The steered rear unit of a 40 t vehicle runs on a fixed 100 mm axle between two fork legs. One of these parts seats each axle end in its leg.

- Datum: the leg's inner face. The leg is 40 mm thick, and its end is rounded to 130 mm about the axle.
- The axle end reaches 48 mm outward from the datum.
- A spacer ring, 130 mm outside, presses on the part's inner face, which is flush with the datum.
- A 150 mm cap presses on its outer face. Two M16 bolts pull the cap toward the axle with about 125 kN in all, so the cap must touch this part before it touches the axle.
- Wheel load: 118 kN, radial.
- The fork is welded first, and the axle then slides through both legs.
- Twelve a year.

Two jobs set this collar: it carries the axle, and it passes the cap's clamp force to the spacer.

It is 50 mm long, so its outer face lies 2 mm beyond the axle's end. The cap therefore clamps the collar, not the axle, as long as the caps at both ends are drawn up evenly: one tightened alone would pull the loose axle 2 mm out, against itself. The axle bears on 47 mm past the chamfer: 118 kN / (100 × 47) = 25 MPa.

At 170 mm outside, the whole 150 mm cap rests on it, and 45 mm of leg remains round it for the weld. It stands 10 mm out of the leg, which gives that weld a corner.

S355 hollow bar welds well and needs little turning. The bore is finished at 100.25 mm after welding, in line with the other leg, so that the axle slides in by hand. All edges have 1 mm chamfers.

CAD program (CadQuery, mm):

```python
"""Axle boss."""

import cadquery as cq

PIN_PLAY = 0.25  # on the diameter, so that the axle slides in
LEAD_IN = 1
REAR_AXLE_D = 100
AXLE_BOSS_D, AXLE_BOSS_L = 170, 50

outside = AXLE_BOSS_D
bore = REAR_AXLE_D + PIN_PLAY
length = AXLE_BOSS_L
lead_in = LEAD_IN

turned = (
    cq.Workplane("XY")
    .circle(outside / 2)
    .circle(bore / 2)
    .extrude(length)
    .edges("%CIRCLE")
    .chamfer(lead_in)
)

result = turned
```
